- The wheel-side plate of a derailleur's chain cage; it ties two pulley bolts together and keeps the chain on the pulleys.
- Datum: guide pulley axis. The tension pulley's axis is at X −45.8, Y 0.
- An M4 bolt passes through at each axis. Its 7 mm hexagon head bears on the wheel side; a flat-bottomed cap, 15 mm across, bears on the other.
- Pulleys are 29 mm across. The chain wraps the guide pulley on its −Y side and the tension pulley on its +Y side, and crosses between them.
- The chain may push sideways with 50 N at each pulley.
- Mud must be able to fall out. The whole derailleur has a tight mass limit.
- Wet, salty, in plain view; 200,000 a year.

The chain can only leave a pulley where it wraps it, so each pulley gets a guard on that side alone. Joined through the middle, the two guards make an S. This saves steel compared with two full discs.

Each guard reaches 20 mm from its axis, 5.5 mm beyond the pulley's rim. Inside the rim's 14.5 mm radius the plate is cut away as a window, which sheds mud and mass. A 6.4 mm wide spoke crosses behind it. Round each 4.2 mm bolt hole the spoke swells to a 12.6 mm hub, enough for the whole bolt head.

The plate is flat 1.5 mm S355-class forming strip, pierced and blanked in a progressive die, tumbled and chromed. Window corners are rounded, which the punches need too.

The part in FreeCAD (millimetres):

```python
"""Inner cage plate. The origin is the cage's pivot; the guide pulley's axis, the brief's datum, is at X 8, Y 9.6."""

import FreeCAD as App
import Part
from FreeCAD import Vector
from math import cos, radians, sin, sqrt, tan

SHEET = 1.5
PULLEY_LINE, TENSION_X = 9.6, -37.8
GUIDE_X = 8  # axis of the guide pulley
GUARD_R, GUARD_W, ROUND_TIP_R = 20, 5.5, 7.5
HUB_R, SPOKE_W, WINDOW_CORNER = 6.3, 6.4, 2.8
WAIST_ANGLE, WAIST_R = 47, 16
BOLT_HOLE = 4.2
TENSION, GUIDE = Vector(TENSION_X, PULLEY_LINE, 0), Vector(GUIDE_X, PULLEY_LINE, 0)


def polar(r, angle):
    return r * cos(radians(angle)), r * sin(radians(angle))


def nearest(body, *points):
    """The upright edges of a plate that lie nearest to these points."""
    upright = [e for e in body.Edges if e.BoundBox.ZLength > SHEET / 2]
    return [
        min(upright, key=lambda e: e.CenterOfMass.distanceToPoint(Vector(x, y, SHEET / 2)))
        for x, y in points
    ]


def lobe(tip):
    """A chain guard about a pulley's axis, on the +Y side of the spoke, running out toward the other pulley."""
    edge, reach = SPOKE_W / 2, GUIDE_X - TENSION_X
    start = polar(GUARD_R, 90 - WAIST_ANGLE)
    waist = (start[0] + (start[1] - edge) / tan(radians(WAIST_ANGLE)), edge)
    corner = Vector(-sqrt(GUARD_R**2 - edge**2), -edge, 0)
    arc = Part.Arc(corner, Vector(0, GUARD_R, 0), Vector(*start, 0)).toShape()
    lines = Part.makePolygon([
        Vector(*start, 0),
        Vector(*waist, 0),
        Vector(reach, edge, 0),
        Vector(reach, -edge, 0),
        corner,
    ])
    guard = Part.Face(Part.Wire([arc] + lines.Edges)).extrude(Vector(0, 0, SHEET))
    guard = guard.makeFillet(tip, nearest(guard, (-GUARD_R, -edge)))
    guard = guard.makeFillet(WAIST_R, nearest(guard, waist))
    return guard.fuse(Part.makeCylinder(HUB_R, SHEET)).removeSplitter()


def window():
    """The opening over a pulley, about its axis."""
    radius, edge = GUARD_R - GUARD_W, SPOKE_W / 2
    above_spoke = Part.makeBox(2 * GUARD_R, GUARD_R, SHEET, Vector(-GUARD_R, edge, 0))
    ring = Part.makeCylinder(radius, SHEET).cut(Part.makeCylinder(HUB_R, SHEET))
    opening = ring.common(above_spoke)
    opening = opening.makeFillet(WINDOW_CORNER, nearest(opening, (-radius, edge), (radius, edge)))
    return opening.makeFillet(1, nearest(opening, (-HUB_R, edge), (HUB_R, edge)))


def at_tension(body):
    return body.translated(TENSION)


def at_guide(body):
    return body.rotated(Vector(0, 0, 0), Vector(0, 0, 1), 180).translated(GUIDE)


def cage_plate():
    """Two guards joined in an S."""
    edge = SPOKE_W / 2
    guard, opening = lobe(ROUND_TIP_R), window()
    plate = at_tension(guard).fuse(at_guide(guard)).removeSplitter()
    hub_corners = [
        (x + way * HUB_R, PULLEY_LINE + side * edge)
        for x, side in ((TENSION_X, -1), (GUIDE_X, 1))
        for way in (-1, 1)
    ]
    plate = plate.makeFillet(1, nearest(plate, *hub_corners))
    plate = plate.cut(at_tension(opening)).cut(at_guide(opening))
    for axis in (TENSION, GUIDE):
        plate = plate.cut(Part.makeCylinder(BOLT_HOLE / 2, SHEET, axis))
    return plate.removeSplitter()


result = cage_plate()
Part.show(result)
```
